The battery of an aerobatic quadcopter is strapped onto a flat metal plate and must not creep when the aircraft flips. We want a grippy pad on the plate's left half; 300 a year.

Zero is the frame's centre, x left, y aft. The plate's left edge is at x = 18 ahead of y = −17, 13 from −13 to 14, 18 from 18 to 41, 15 at 46, 16.5 from 52 to 60 and 14.3 at 66. Keep off the strap slot (x up to 5.8, y −16 to 22), a lead opening (x up to 8.8, ahead of y = −19.5) and two windows: x 3 to 13, y 27.5 to 39.5; and x 3.7 to 11.3, y 42.5 to 72.5. A flush screw at (13.5, 26.5), head 5.5 mm, must stay reachable.

The 225 g pack presses with up to 25 N. Expect dust and damp grass.

Grip on a damp pack calls for rubber with an edge to it. The pad is 1.5 mm chloroprene sheet, laser cut, which needs no tool for so odd an outline. Chloroprene gives off hydrogen chloride under the beam, which is poisonous and corrodes the machine, so the sheet goes only to a shop whose laser has sealed extraction and a scrubber for acid fumes. Its top has a diamond tread: lines 0.3 mm wide and 0.3 mm deep at 45 degrees both ways, 2.5 mm apart along the pad. They give water somewhere to go and leave 1.2 mm of rubber beneath.

The outline follows the plate's left edge, 0.7 to 1 mm inside it along the straight runs, so the rim is not caught and peeled. On the inner side it bends round the strap slot and both windows, which keeps its edges on metal for the adhesive.

A notch 6.5 mm wide, open to the outer edge, leaves the 5.5 mm screw head free. The plate can come off without lifting the pad.

CAD program (FreeCAD, mm):

```python
"""Battery pad."""

import math

import FreeCAD as App
import Part
from FreeCAD import Vector

POST_X, POST_Y = 13.5, 26.5
PAD_T, PAD_NOTCH, TREAD_PITCH, TREAD_W, TREAD_DEEP = 1.5, 6.5, 2.5, 0.3, 0.3
PAD = [(7, -16, 1), (12, -21, 1), (17, -21, 1), (17, -17.5, 1), (12.3, -13.5, 1), (12.3, 14.5, 1), (17, 18.5, 1), (17, 41, 1), (14.3, 46, 1), (15.6, 52, 1), (15.6, 60, 1),
       (13.5, 64, 1), (10.5, 63, 1), (12.2, 58, 1), (9.5, 42, 1), (13.5, 40.5, 1), (13.5, 33.5, 1), (7, 27, 1)]


def profile(rows):
    """A flat outline through rows of (u, v, corner radius)."""
    corners = []
    for i, (u, v, radius) in enumerate(rows):
        corner = Vector(u, v, 0)
        back = (Vector(*rows[i - 1][:2], 0) - corner).normalize()
        ahead = (Vector(*rows[(i + 1) % len(rows)][:2], 0) - corner).normalize()
        half = back.getAngle(ahead) / 2
        reach = radius / math.tan(half)
        middle = corner + (back + ahead).normalize() * (radius / math.sin(half) - radius)
        corners.append((corner + back * reach, middle, corner + ahead * reach))
    edges = []
    for i, (start, middle, end) in enumerate(corners):
        edges.append(Part.Arc(start, middle, end).toShape())
        edges.append(Part.LineSegment(end, corners[(i + 1) % len(corners)][0]).toShape())
    return Part.Face(Part.Wire(edges))


def pad_notch():
    """The notch leaves the top plate's screw free."""
    r = PAD_NOTCH / 2
    low, high = Vector(POST_X, POST_Y - r, 0), Vector(POST_X, POST_Y + r, 0)
    low_end, high_end = low + Vector(PAD_NOTCH, 0, 0), high + Vector(PAD_NOTCH, 0, 0)
    return Part.Face(Part.Wire([
        Part.Arc(high, Vector(POST_X - r, POST_Y, 0), low).toShape(),
        Part.LineSegment(low, low_end).toShape(),
        Part.LineSegment(low_end, high_end).toShape(),
        Part.LineSegment(high_end, high).toShape(),
    ]))


def tread_lines():
    """The diamond tread's lines, as (middle, angle)."""
    first, last = min(y for _, y, _ in PAD) - TREAD_PITCH, max(y for _, y, _ in PAD) + TREAD_PITCH
    return [((POST_X, first + TREAD_PITCH * k), angle) for angle in (-45, 45) for k in range(round((last - first) / TREAD_PITCH) + 1)]


pad = profile(PAD).extrude(Vector(0, 0, PAD_T))
pad = pad.cut(pad_notch().extrude(Vector(0, 0, PAD_T)))

groove = Part.makeBox(2 * POST_X, TREAD_W, TREAD_DEEP, Vector(-POST_X, -TREAD_W / 2, PAD_T - TREAD_DEEP))
grooves = [groove.rotated(Vector(0, 0, 0), Vector(0, 0, 1), angle).translated(Vector(*middle, 0)) for middle, angle in tread_lines()]

result = pad.cut(grooves).removeSplitter()
Part.show(result)
```
